We need the outer wall of a pallet truck's rising rear half: both sides and the back. Coordinates: x backwards from the truck's datum, y from the centre plane, z from the floor, forks down.

- Fixed guard plates on the front half have outer faces at y = ±380 and end at x = 372. Above z = 760 they narrow to x = 359, and to x = 351 at their top, z = 904. The sides must slide over them while this half rises 125 mm and swings back 13 mm. No part of this wall may pass y = ±390.
- The battery bay's floor (z = 172 to 192) and front wall (x = 482 to 497) join the inside.
- A 30 mm shaft crosses at x = 531, z = 107. Its end caps are 42 mm wide and 7 mm thick, and must not stand out.
- Fork tops: z = 85. Back face: x = 700.
- The covers above leave room up to z = 882, and at the back up to z = 825 over the middle 220 mm.
- Two battery clamps sit against the back's inside. Their M8 screws go into threads in the wall at y = ±182 and ±218, z = 816.
- A charging contact plate sits on the outside at y = 390, centred on x = 590, z = 400. Its four M5 screws go into threads in the wall, 134 mm apart along x and 76 mm along z, and its cables pass through a 32 mm grommet hole at the centre.
- A switch's lead passes through the back at y = -153, z = 134, in a grommet for a 12.5 mm hole.

The lift cylinder pushes the bay wall up with 33 kN. 120 a year.

Sides and back are one S355 sheet, 8 mm thick, laser-cut and folded into a U with 15 mm inner radii. That leaves no corner welds to grind, and the open front lets the bay's plates go in before welding.

The outside is at y = ±390 and the inside at ±382, so 2 mm stays free beside the guards. Up to z = 760 the front edge at x = 343 overlaps them by 29 mm, and still by 16 mm when the box has swung back. Above that the overlap is 16 mm and then 3 mm, and beside the guards' top 25 mm a slot of up to 5 mm opens, and shuts again in the same lift. It is too narrow for a finger but not for a fingertip, which gets into slots of more than 4 mm (ISO 13857) and would be nipped. So the guards must change: from z = 880 up, their rear edge must stand at x = 356, which is as far as this wall's front edge swings back. That closes the slot and still leaves 2 mm to the covers above.

Strength doesn't set the thickness: 33 kN over two sides some 850 mm high is about 2.4 MPa. The caps do, as they lie inside the wall in 44 mm holes.

The lower edge comes down to 24 mm just behind the shaft and steps up to 85 mm at the back, over the forks. The back's top edge is cut out to follow the lid. Open edges are broken by 0.3 mm for the hands.

The model, in CadQuery:

```python
"""Battery box."""

import cadquery as cq

SIDES = (-1, 1)
EDGE_BREAK = 0.3  # brushed by hand on sheet pieces that lie open to the hand and are too long to tumble

BODY_Y = 390
SEAM = 1
LID_Y = 339
SMALL_WAY = 12.5
DUCT_WAY = 32
HEEL = 700
FORK_TOP = 85
CASE_FRONT, CASE_TOP, CASE_T, CASE_R = 343, 882, 8, 15
SHAFT = (531, 107)
WALL_TOP = 790
FLAP_WAY = (-153, 134)  # y, z
CLAMP_WALL_SCREWS = [(s * 200 + t * 18, WALL_TOP + 26) for s in SIDES for t in SIDES]  # y, z
CHARGER = (590, 400)  # x, z
CHARGER_W, CHARGER_H = 150, 90
CHARGER_SCREWS = [
    (CHARGER[0] + u * (CHARGER_W / 2 - 8), CHARGER[1] + v * (CHARGER_H / 2 - 7)) for u in SIDES for v in SIDES
]

height = CASE_TOP - SEAM / 2
depth = HEEL - CASE_FRONT

# The bent sheet, open at the front
inside = (
    cq.Workplane("XY", origin=(CASE_FRONT, 0, 0))
    .box(depth - CASE_T, 2 * (BODY_Y - CASE_T), height, centered=(False, True, False))
    .edges("|Z and >X")
    .fillet(CASE_R)
)
part = (
    cq.Workplane("XY", origin=(CASE_FRONT, 0, 0))
    .box(depth, 2 * BODY_Y, height, centered=(False, True, False))
    .edges("|Z and >X")
    .fillet(CASE_R + CASE_T)
    .cut(inside)
)

# The lower edge
below = (
    cq.Workplane("XZ")
    .polyline([
        (300, 66), (468, 66), (560, 24), (640, 24), (672, 40),
        (676, FORK_TOP), (720, FORK_TOP), (720, 0), (300, 0),
    ])
    .close()
    .extrude(400, both=True)
)
for x, z, r in ((468, 66, 80), (560, 24, 120), (640, 24, 80), (672, 40, 20)):
    below = below.edges(cq.selectors.NearestToPointSelector((x, 0, z))).fillet(r)
part = part.cut(below)

# The dip in the top of the rear wall
dip = [(112, 824), (202, CASE_TOP - 8), (LID_Y + 2, CASE_TOP - 8), (LID_Y + 10, CASE_TOP + 10)]
rear = cq.Workplane("YZ", origin=(HEEL - CASE_T, 0, 0))
part = part.cut(
    rear.polyline(dip + [(-y, z) for y, z in reversed(dip)])
    .close()
    .extrude(CASE_T)
    .edges("|X")
    .edges(cq.selectors.BoxSelector((HEEL - CASE_T - 1, -210, 820), (HEEL + 1, 210, CASE_TOP - 2)))
    .fillet(30)
)

# Holes through both sides, the rear wall and the charger's side
part = part.cut(cq.Workplane("XZ").moveTo(*SHAFT).circle(44 / 2).extrude(400, both=True))
part = part.cut(rear.pushPoints(CLAMP_WALL_SCREWS).circle(8 / 2).extrude(CASE_T))
part = part.cut(rear.moveTo(*FLAP_WAY).circle(SMALL_WAY / 2).extrude(CASE_T))
side = cq.Workplane("XZ", origin=(0, BODY_Y, 0))
part = part.cut(side.pushPoints(CHARGER_SCREWS).circle(5 / 2).extrude(CASE_T))
part = part.cut(side.moveTo(*CHARGER).circle(DUCT_WAY / 2).extrude(CASE_T))


def across(edge):
    """Whether an edge runs through the sheet's thickness, with its centre halfway."""
    c = edge.Center()
    return abs(c.x - (HEEL - CASE_T / 2)) < 0.01 or abs(abs(c.y) - (BODY_Y - CASE_T / 2)) < 0.01


# Break the cut edges along both faces of the sheet; upright edges behind the front are only bend lines
part = part.edges("<X or (not |Z)").filter(lambda e: not across(e)).chamfer(EDGE_BREAK)

result = part
```
